A carriage travels round a curved track, driven by a small gear motor. We need the gear on the motor's shaft, five a year.

Heights are from the track plate, radii from the track's centre.

- The rack is hard-anodised aluminium with outward teeth: module 2, 20 degrees, pitch radius 240 mm, from z = 0 to 6.
- The motor's axis stands at radius 258 mm. Its 6 mm D-shaft hangs down from z = 14 to z = 1.
- The motor's bracket is above z = 14.
- Between z = 6 and 11 a guide rail's edge stands at radius 245.6 mm.
- The motor gives 0.8 N m at 20 rpm, and twice that at its peak.
- It runs dry or lightly greased, indoors, in both directions, and has to come off for service.

The centre distance leaves 258 - 240 = 18 mm of pitch radius, which at module 2 means 18 teeth. The tooth force is 0.8 / 0.018 = 44 N, or 89 N at the peak. That's little for C45, so the steel needs no hardening, only blackening.

I turn and ream the blank, then hob it. The teeth are 5 mm wide against the rack's 6 mm; mounted at z = 0.5, they stay inside its edges and clear of the plate. They're cut with 0.15 mm of backlash.

The fixing needs a hub above the teeth, where the guide rail leaves 12.4 mm from the axis. A 16 mm hub keeps 4.4 mm clear. An M3 set screw through its 5 mm wall bears on the shaft's flat. The total height of 12.5 mm ends 1 mm below the bracket.

The part in build123d (millimetres):

```python
"""Pinion."""

import functools
import math
from build123d import *

UP = (0, 0, 1)
FRONT = (1, 0, 0)
FAR = (0, 1, 0)
UNDER = (Align.CENTER, Align.CENTER, Align.MAX)
SIDES = (-1, 1)
MODULE = 2
PINION_TEETH = 18
BACKLASH = 0.15
PINION_W = 5
PINION_H = 12.5
PINION_HUB = 16


def polar(r, angle, z=0.0):
    return (r * math.cos(math.radians(angle)), r * math.sin(math.radians(angle)), z)


def seat(point, way=UP, along=None):
    """A place on a face: z points out of the face."""
    way, along = Vector(way).normalized(), Vector(along or (FRONT if abs(way[0]) < 0.9 else FAR))
    return Location(Plane(point, along - way * along.dot(way), way))


def drill(points, way, d, depth):
    with Locations(*[seat(p, way) for p in points]):
        Cylinder(d / 2, depth, align=UNDER, mode=Mode.SUBTRACT)


def outline(corners):
    """A face through corners (x, y) or (x, y, radius)."""
    with BuildSketch(mode=Mode.PRIVATE) as shape:
        with BuildLine():
            Polyline(*[c[:2] for c in corners], close=True)
        make_face()
        for x, y, r in (c for c in corners if len(c) > 2):
            fillet(shape.vertices().sort_by_distance((x, y, 0))[0], r)
    face = shape.face()
    return face if face.normal_at().Z > 0 else -face


def half_tooth(module, teeth, r, backlash):
    """Half the angle that an involute tooth of 20 deg fills at radius r."""
    pitch_r, involute = module * teeth / 2, lambda a: math.tan(a) - a
    base_r = pitch_r * math.cos(math.radians(20))
    return math.degrees((math.pi * module / 2 - backlash) / (2 * pitch_r) + involute(math.radians(20)) - involute(math.acos(min(base_r / r, 1))))


def tooth_gap(module, teeth, backlash):
    """The gap between two involute teeth, on +x."""
    r = module * teeth / 2
    root, foot = r - 1.25 * module, max(r - 1.25 * module, r * math.cos(math.radians(20)))
    flank = lambda at, side: polar(at, side * (180 / teeth - half_tooth(module, teeth, at, backlash)))[:2]
    with BuildSketch(mode=Mode.PRIVATE) as gap:
        with BuildLine():
            for s in SIDES:
                ThreePointArc(flank(foot, s), flank(r + 0.1 * module, s), flank(r + 1.1 * module, s))
            Polyline(flank(r + 1.1 * module, -1), (r + 2 * module, 0), flank(r + 1.1 * module, 1))
            Polyline(*dict.fromkeys([flank(foot, -1), flank(root, -1), flank(root, 1), flank(foot, 1)]))
        make_face()
    return gap.face()


def turned(profile):
    revolve(Plane.XZ * outline(profile), Axis.Z)


PINION_PROFILE = [(3, 0), (MODULE * (PINION_TEETH / 2 + 1), 0), (MODULE * (PINION_TEETH / 2 + 1), PINION_W), (PINION_HUB / 2, PINION_W),
                  (PINION_HUB / 2, PINION_H - 0.4), (PINION_HUB / 2 - 0.4, PINION_H), (3, PINION_H)]


@functools.cache
def make_pinion():
    with BuildPart() as pinion:
        turned(PINION_PROFILE)
        with BuildSketch():
            add([Rot(0, 0, (k + 0.5) * 360 / PINION_TEETH) * tooth_gap(MODULE, PINION_TEETH, BACKLASH) for k in range(PINION_TEETH)])
        extrude(amount=PINION_W, dir=UP, mode=Mode.SUBTRACT)
        drill([(PINION_HUB / 2, 0, (PINION_W + PINION_H) / 2)], FRONT, 3, PINION_HUB / 2)
    return pinion.part


result = make_pinion()
```
